At the end of a spraying drone's arm, this part carries the rotor motor and its controller on a 50 mm carbon tube that ends at x = 36. The datum is where rotor axis and tube axis meet, x outward, z up, in mm: both units sit at z = 36, the motor on M6 threads at (±24, ±36) and the controller on M4 threads at (−117, ±37) and (−88, ±37), with a cover's screws at (−66, ±37). Cables rise from a 28 mm hole in the tube's top at x = −104, a 13.8 mm spigot enters tube and mount from below at x = 0, and a lower shell bears at z = −38 with M4 screws at (20, 5), (−20, −5) and (−98, 5), its inner end wall at x = −124.5. Peak thrust is 550 N and peak torque 38 N m, in spray; 1,600 are needed a year.

Clamp, table and feet all run along the tube, so one extruded section makes them. At 1,600 a year, 160 mm each, that is 256 m of profile, which pays for a die; milling from solid would not compete. The alloy is 6061-T6.

A 3 mm ring grips the carbon without drilling it for screws. It is slit by 2 mm below, and three M4 screws draw two 8 mm ears together. The same ears take the lower shell's threads. The spigot's 14 mm hole stops the mount from turning if the clamp should slip.

The table is 88 mm wide and 5 mm thick, on two 3 mm webs. The motor's screws sit 11 mm outside the webs, so that their heads can be reached from below. Each pulls 550 / 4 = 138 N, which bends the overhang with only 1.5 N m.

The part in build123d (millimetres):

```python
"""Motor mount. A slit clamp on the tube, with a table for motor and controller"""

import math
from build123d import *

tube_d = 50
tube_past = 36
mount_from, mount_top, mount_half, mount_flange, mount_foot = -124, 36, 44, 5, -38
clamp_screw_x, clamp_screw_z, slit, ear_w = [-112, -62, 30], -33, 2, 8
motor_screws = [(x, y) for x in (-24, 24) for y in (-36, 36)]
esc_screws = [(x, y) for x in (-117, -88) for y in (-37, 37)]
tub_screws = [(20, 5), (-20, -5), (-98, 5)]
lead_hole_x, lead_hole_d, hose_hole_d = -104, 28, 14
shroud_screws = [(-66, 37), (-66, -37)]


def sin(degrees):
    return math.sin(math.radians(degrees))


def tan(degrees):
    return math.tan(math.radians(degrees))


def outline(points, plane=Plane.XY):
    """A face through corners (x, y) or (x, y, radius)."""
    spots, ends, edges = [Vector(p[0], p[1]) for p in points], [], []
    for k, here in enumerate(spots):
        back, on = (spots[k - 1] - here).normalized(), (spots[(k + 1) % len(spots)] - here).normalized()
        r, half = points[k][2] if len(points[k]) > 2 else 0, back.get_angle(on) / 2
        ends.append((here + back * r / tan(half), here + (back + on).normalized() * (r / sin(half) - r), here + on * r / tan(half)) if r else (here, None, here))
    for k, (start, middle, end) in enumerate(ends):
        if middle:
            edges.append(Edge.make_three_point_arc(start, middle, end))
        if (ends[(k + 1) % len(ends)][0] - end).length > 1e-6:
            edges.append(Edge.make_line(end, ends[(k + 1) % len(ends)][0]))
    return plane * Face(Wire(edges))


def oblong(half_x, half_y, r=0, x=0, y=0):
    return [(x + half_x, y - half_y, r), (x + half_x, y + half_y, r), (x - half_x, y + half_y, r), (x - half_x, y - half_y, r)]


def rod(at, along, d, length, end_d=None):
    place = Plane(Vector(at), z_dir=Vector(along))
    return Solid.make_cone(d / 2, end_d / 2, length, place) if end_d else Solid.make_cylinder(d / 2, length, place)


def brick(x0, x1, y0, y1, z0, z1):
    return Solid.make_box(x1 - x0, y1 - y0, z1 - z0, Plane((x0, y0, z0)))


def cut(*tools):
    add(list(tools), mode=Mode.SUBTRACT)


def drill(places, along, d, depth):
    cut(*[rod(at, along, d, depth) for at in places])


def level(points, z):
    return [(x, y, z) for x, y in points]


Y = Vector(0, 1, 0)
Z = Vector(0, 0, 1)


def mount_section():
    under = mount_top - mount_flange
    with BuildSketch() as section:
        Circle(tube_d / 2 + 3)
        add(outline(oblong(mount_half, mount_flange / 2, 1, y=mount_top - mount_flange / 2)))
        for side in (1, -1):
            add(outline(oblong(1.5, (under - 8) / 2 + 1, x=side * 23.5, y=(under + 8) / 2)))
        add(outline(oblong(slit / 2 + ear_w, 7, 1, y=mount_foot + 7)))
        Circle(tube_d / 2, mode=Mode.SUBTRACT)
    return section.sketch


with BuildPart() as mount:
    extrude(Plane.YZ.offset(mount_from) * mount_section(), tube_past - mount_from)
    cut(brick(mount_from, tube_past, -slit / 2, slit / 2, mount_foot, 0))
    drill(level(motor_screws, mount_top), -Z, 6.6, mount_flange)
    drill(level(esc_screws, mount_top), -Z, 4.5, mount_flange)
    drill(level(shroud_screws, mount_top), -Z, 3.4, mount_flange)
    drill([(lead_hole_x, 0, mount_top)], -Z, lead_hole_d, mount_top)
    drill([(0, 0, mount_foot)], Z, hose_hole_d, 20)
    drill(level(tub_screws, mount_foot), Z, 4, 16)
    drill([(x, -slit / 2, clamp_screw_z) for x in clamp_screw_x], -Y, 4.5, ear_w)
    drill([(x, slit / 2, clamp_screw_z) for x in clamp_screw_x], Y, 4, ear_w)

result = mount.part
```
